Inside a fighting robot, two drive brackets stand 103 mm apart and need a tie across their tops. The same piece carries the electrics. Origin: robot's centre, y rearward, at the bracket tops. Two a year.

- M3 threads in the brackets at (±51.5, 22.5) and (±51.5, 52).
- Power board 48 x 38 centred at (0, 43), screw holes at ±19.5 and ±14.5 from its middle; solder pins stand 1.6 below it.
- Controllers: 20 x 40 at (37, 43), 20 x 32 at (-37, 46).
- Battery plug, 8 deep, at (-36, 14); fuse holder 40 x 12 at (10, 16); motor plug, 8 wide, out at x 58 to 66, y 26 to 36. All three get pulled, so they need holding.
- Warm motors lie 3.5 below. Battery and strap end at y 8.5; leave wires room behind y 66.
- Landings: about 80 N in all.

A flat tie with posts and slots for various units, twice a year, is a print. PETG also insulates the live parts from the brackets. It is 3 mm thick and lies flat on the bed, posts up.

The main plate is 109 mm wide, to the brackets' outer faces, and runs from y 10 to 64, so the battery lifts out past its front edge. A small ear reaches out to x 66 for the motor plug alone, rather than widening the whole plate.

Four 7 mm posts raise the board by 5 mm, which keeps its solder pins clear. Under the board the plate is cut away in a cross-shaped window, so air passes between board and motors. The controllers keep solid ground on either side.

Plugs and fuse holder are taped down, but tape alone peels when someone pulls. Beside each is a 4 × 2 mm slot for a cable tie, which loops round the plate's edge.

The part in CadQuery (millimetres):

```python
"""Deck. Ties the two brackets together and carries the electrics"""

import cadquery as cq

SIDES = (1, -1)  # left, right
CLEAR_M3 = 3.4
PILOT_29 = 2.4
BRACKET_X = 48.5
BRACKET_T = 6
BRACKET_OUT, BRACKET_SCREW_X = BRACKET_X + BRACKET_T, BRACKET_X + BRACKET_T / 2
DECK_SCREW_Y = (22.5, 52)
DECK_T, DECK_Y, DECK_WINDOW, DECK_EAR = 3, (10, 64), (28, 32), (66, 24, 39)  # the ear's reach, front and rear
DECK_SCREWS = [(s * BRACKET_SCREW_X, y) for s in SIDES for y in DECK_SCREW_Y]
BOARD_Y = 43
BOARD_POST = (7, 5)
BOARD_HOLES = [(x * 19.5, y * 14.5) for x in SIDES for y in SIDES]
BOARD_PADS = {"weapon": (18.5, 7.2, 4.5), "battery": (10.5, 8.8, 3), "drive": (-19, 5, 1.8)}  # x, pitch and hole; plus behind, minus in front
XT60 = ((16, 8, 10), (13.5, 6, 7))
MR60 = ((22, 8, 10), (19.5, 6, 7))
PLUG_AT, PHASE_PLUG_AT = (-36, 14), (62, 26)  # where their halves meet
FUSE_HOLDER = (40, 12, 20)
FUSE_X = 10
TIE_SLOT = (4, 2)
PLUG_TIE_X, FUSE_TIE_X, PHASE_TIE_Y = PLUG_AT[0] + 5, FUSE_X - 17.5, PHASE_PLUG_AT[1] + 5.5


def rounded_plate(points, width, depth, radius):
    return (
        cq.Workplane("XY")
        .pushPoints(points)
        .rect(width, depth)
        .extrude(DECK_T)
        .edges("|Z")
        .fillet(radius)
    )


plate = rounded_plate([(0, sum(DECK_Y) / 2)], 2 * BRACKET_OUT, DECK_Y[1] - DECK_Y[0], 4)

# for the weapon motor's plug
ear = rounded_plate(
    [((DECK_EAR[0] + BRACKET_X) / 2, (DECK_EAR[1] + DECK_EAR[2]) / 2)],
    DECK_EAR[0] - BRACKET_X,
    DECK_EAR[2] - DECK_EAR[1],
    2,
)

# air to the board and the motors
window = rounded_plate([(0, BOARD_Y)], *DECK_WINDOW, 4)
side_windows = rounded_plate(
    [(s * BOARD_PADS["weapon"][0], BOARD_Y) for s in SIDES],
    DECK_WINDOW[0] / 2,
    DECK_WINDOW[1] / 2,
    2,
)

posts = [(x, BOARD_Y + y) for x, y in BOARD_HOLES]

deck = (
    plate.union(ear)
    .cut(window)
    .cut(side_windows)
    .pushPoints(DECK_SCREWS)
    .circle(CLEAR_M3 / 2)
    .cutBlind(DECK_T)
    .pushPoints([
        (PLUG_TIE_X, DECK_Y[0] + XT60[0][1] + TIE_SLOT[1] / 2),
        (FUSE_TIE_X, DECK_Y[0] + FUSE_HOLDER[1] + TIE_SLOT[1] / 2),
    ])
    .rect(*TIE_SLOT)
    .cutBlind(DECK_T)
    .pushPoints([(DECK_EAR[0] - MR60[0][1] - TIE_SLOT[1] / 2, PHASE_TIE_Y)])
    .rect(TIE_SLOT[1], TIE_SLOT[0])
    .cutBlind(DECK_T)
    .pushPoints(posts)
    .circle(BOARD_POST[0] / 2)
    .extrude(DECK_T + BOARD_POST[1])
    .pushPoints(posts)
    .circle(PILOT_29 / 2)
    .cutBlind(DECK_T + BOARD_POST[1])
)

result = deck
```
